This is the right side wall of a pallet stacker's body, beside the battery bay. It ties two bulkheads together and takes knocks from pallets. Dimensions are y from the body's front face, z from the floor and x from the truck's middle.

The bulkheads end at x 419. They stand at y 366 to 374, from z 60 to 848, and at y 637 to 645, from z 27 to 848. The front cover and the bumper end at y 318. Two M5 screws hold the cover's ears from outside, at y 340, z 278 and 695. The ears lie against x 419 and are threaded 13 mm deep. Nothing may pass x 429, where the bumper's screw heads end.

The loaded mast pulls the rear bulkhead backward with 17 kN, so allow 8.4 kN of shear for this side. Indoor use, 150 a year.

A flat laser-cut plate does this job. It spans both bulkheads and is welded to them, so it closes the body's side and works as a shear wall.

I take 6 mm of S235. Stress doesn't ask for it: the pull runs along the panel, and 8,400 N over the 279 mm of length that the bulkheads span is 5 MPa of shear. Even if the 120 mm behind the top slot took it all, that would be 12 MPa. The thickness is for pallet corners, with no frame behind the middle of the panel. It also lets a 16 mm screw reach 10 mm into the ears' threads.

The lower edge follows the bulkheads, at z 60 in front and z 27 at the rear, with a slope between. The front edge stands at y 320, which leaves the cover a 2 mm gap. The two screw holes are 6.6 mm for M5, so that the ears' threads can be found after welding. The front top corner has a 12 mm radius. A 32 mm slot runs down from the top edge to z 750.

CAD program (FreeCAD, mm):

```python
"""Right panel, lying flat: x here is the truck's y, y is its height from the floor, and z = 0 is the inner face, at the truck's x 419."""

import math

import FreeCAD as App
import Part
from FreeCAD import Vector

CLEAR = {3: 3.4, 4: 4.5, 5: 5.5, 6: 6.6, 8: 9, 10: 11, 12: 13.5, 16: 17.5}  # ISO 273 medium


def grid(xs, ys):
    return [(x, y) for x in xs for y in ys]


def both(size, about=0):
    return (about + size, about - size)


WALL = 6
PANEL_FRONT, BODY_REAR, PANEL_TOP, PANEL_LOW, PANEL_R = 320, 645, 848, 27, 12
PANEL_STEP = (405, 485)
PANEL_SLOT_Y, PANEL_SLOT_W, PANEL_SLOT_LOW = 509, 32, 750
SKIRT_LOW = 60
EAR_SCREW_Y, EAR_SCREW_ZS = 340, (278, 695)
CHARGE_AT = (530, 330)
CHARGE_SCREW = 60


def line(*points):
    return Part.makePolygon([Vector(x, y, 0) for x, y in points]).Edges


def arc(*points):
    return Part.Arc(*(Vector(x, y, 0) for x, y in points)).toShape()


def holes(places, diameter):
    return [Part.makeCylinder(diameter / 2, WALL + 2, Vector(x, y, -1)) for x, y in places]


charging = False

slot = both(PANEL_SLOT_W / 2, PANEL_SLOT_Y)
slot_centre = PANEL_SLOT_LOW + PANEL_SLOT_W / 2
corner_mid = PANEL_R * (1 - math.sqrt(0.5))

edges = line(
    (PANEL_FRONT, PANEL_TOP - PANEL_R),
    (PANEL_FRONT, SKIRT_LOW),
    (PANEL_STEP[0], SKIRT_LOW),
    (PANEL_STEP[1], PANEL_LOW),
    (BODY_REAR, PANEL_LOW),
    (BODY_REAR, PANEL_TOP),
    (slot[0], PANEL_TOP),
    (slot[0], slot_centre),
)
edges.append(arc((slot[0], slot_centre), (PANEL_SLOT_Y, PANEL_SLOT_LOW), (slot[1], slot_centre)))
edges += line((slot[1], slot_centre), (slot[1], PANEL_TOP), (PANEL_FRONT + PANEL_R, PANEL_TOP))
edges.append(arc(
    (PANEL_FRONT + PANEL_R, PANEL_TOP),
    (PANEL_FRONT + corner_mid, PANEL_TOP - corner_mid),
    (PANEL_FRONT, PANEL_TOP - PANEL_R),
))
panel = Part.Face(Part.Wire(edges)).extrude(Vector(0, 0, WALL))

cutters = holes(grid((EAR_SCREW_Y,), EAR_SCREW_ZS), CLEAR[6])
if charging:
    cutters += holes([CHARGE_AT], 44)
    cutters += holes(grid(both(CHARGE_SCREW, CHARGE_AT[0]), CHARGE_AT[1:]), 6)

result = panel.cut(cutters)
Part.show(result)
```
